The strong tension spring that opens a circuit breaker hooks onto a pin at the end of a swinging arm. This pin is to be designed.

- Arm: steel, 12 mm thick, with a reamed 12 mm hole. The pin stands out at the front only, and has to stay fixed in the arm for good.
- Hook: 4.5 mm round wire, with its centre 17 mm in front of the arm's front face. It pulls across the pin with 290 N when the breaker is open and 670 N when closed.
- The arm turns 56° at each operation, so the hook rocks on the pin. It must not creep along it, nor jump off when the breaker slams open.
- The place is inside a box outdoors, at −40 to 40 °C, and is not serviced during 10,000 operations.
- Quantity: 1,200 a year.

Nothing here ever has to come apart, so I press the pin into the arm. The pressed end is 12.03 mm in a 12 mm hole, knurled, and as long as the arm is thick. A collar of 14 mm, 1 mm wide, stops it at the right depth, which puts the groove in line with the spring.

The spring bends the pin most at the arm's face: 670 N × 17 mm = 11.4 N m, or 67 N/mm² in the 12 mm shank. C45 bears that easily and is harder than mild steel where the hook rocks.

The hook lies in a groove 5 mm wide, so a 4.5 mm wire has room to rock but not to wander. The neck is 7.5 mm, which sinks the wire by half its thickness between two full shoulders. Its inner edge is only 2.5 mm from the pull: 670 N × 2.5 mm gives 40 N/mm², less than in the shank. A 4.5 mm head keeps the hook on. All of it is round, so it is turned.

The model, in OpenSCAD:

```openscad
// Opening pin. z = 0 is the arm's back face and +z points to the front, so the arm's front face lies at z = 12.

$fn = 96;

PRESS = 0.03;
LEAD_IN = 0.5;
OPENING_SPRING = [4.5, 30, 20, 141];
LATCH_Y = -45;
SPRING_Y = -74;
ARM_T = 12;
POST_D = 12;
ANCHOR_NECK_D = 7.5;


// Half section of a shaft from z = start; each step is [diameter, z of its end]. Both ends are chamfered.
module stepped(start, steps) {
    corners = [
        for (i = [0 : len(steps) - 1])
            each [
                [steps[i][0] / 2, i == 0 ? start : steps[i - 1][1]],
                [steps[i][0] / 2, steps[i][1]]
            ]
    ];
    last_i = len(corners) - 1;
    first = corners[0][0];
    last = corners[last_i][0];
    z = corners[last_i][1];

    polygon([
        [0, start],
        [first - LEAD_IN, start],
        [first, start + LEAD_IN],
        for (i = [1 : last_i - 1]) corners[i],
        [last, z - LEAD_IN],
        [last - LEAD_IN, z],
        [0, z]
    ]);
}


// The last steps of a post that takes the opening spring's hook at z.
function hook_groove(z) =
    let (wire = OPENING_SPRING[0])
    [
        [POST_D, z - wire / 2 - 0.25],
        [ANCHOR_NECK_D, z + wire / 2 + 0.25],
        [POST_D, z + 7]
    ];


module pin() {
    rotate_extrude()
        stepped(0, [
            [POST_D + PRESS, ARM_T],
            [POST_D + 2, ARM_T + 1],
            each hook_groove(LATCH_Y - SPRING_Y)
        ]);
}

pin();
```
